We need 300 caps a year for a drone's 10 litre chemical tank, opened by gloved hands at every refill. The neck is 60 mm in bore with a 72 mm male thread of 3 mm pitch between 8 and 22 mm above the tank's top, where it ends; its flange is 3 mm high, and the drone's hub overhangs the neck 80 mm above the tank. The cap holds a 3 mm foam gasket, 69.2 mm across, squeezed to 2 mm on the neck's rim, and a duckbill air valve made for a 6 mm hole in a 3 mm panel.

Three hundred a year would not repay a mould with an unscrewing core, so I turn the cap from HDPE rod, which resists the chemicals, and mill the grip afterwards.

It is 21 mm high with a 3 mm roof, the panel that the valve expects. Screwed home, its skirt ends 6 mm above the tank and so 3 mm above the neck's flange: the gasket always closes first. Twelve millimetres of thread engage the neck over 10 mm, a little more than three turns. The cap comes free well below the hub.

Above the thread, a relief 73 mm across lets the threading tool run out. The 68.8 mm seat beyond it is slightly smaller than the gasket, which therefore stays in the cap when it is off.

Twelve scallops, 1.5 mm deep, give gloves a hold on the 82 mm outside and still leave 3 mm of wall over the relief.

The model, in CadQuery:

```python
"""Filler cap, roof up; z = 0 is the skirt's open end, 6 mm above the tank's top when screwed home."""

import cadquery as cq

FLUTE_FROM = 6
FILLER_D = 72
LID_D, LID_H, LID_ROOF, LID_SCALLOPS, LID_SCALLOP_D = 82, 21, 3, 12, 12.7

LID_OUTSIDE = [(LID_D - 4, LID_H), (LID_D, LID_H - 2), (LID_D, 0)]
LID_RELIEF, LID_CORE, LID_VENT = (12, 16.5), 68.8, 6
LID_INSIDE = [(FILLER_D, 0), (FILLER_D, LID_RELIEF[0]), (FILLER_D + 1, LID_RELIEF[0]), (FILLER_D + 1, LID_RELIEF[1]), (LID_CORE, LID_RELIEF[1]), (LID_CORE, LID_H - LID_ROOF),
              (LID_VENT, LID_H - LID_ROOF), (LID_VENT, LID_H)]
LID_SCALLOP_R = LID_D / 2 + LID_SCALLOP_D / 2 - 1.5

scallops = (
    cq.Workplane("XY", origin=(0, 0, FLUTE_FROM))
    .polarArray(LID_SCALLOP_R, 0, 360, LID_SCALLOPS)
    .circle(LID_SCALLOP_D / 2)
    .extrude(LID_H + 1 - FLUTE_FROM)
)

lid = (
    cq.Workplane("XZ")
    .polyline([(d / 2, z) for d, z in LID_OUTSIDE + LID_INSIDE])
    .close()
    .revolve(360, (0, 0, 0), (0, 1, 0))
    .cut(scallops)
)

result = lid
```
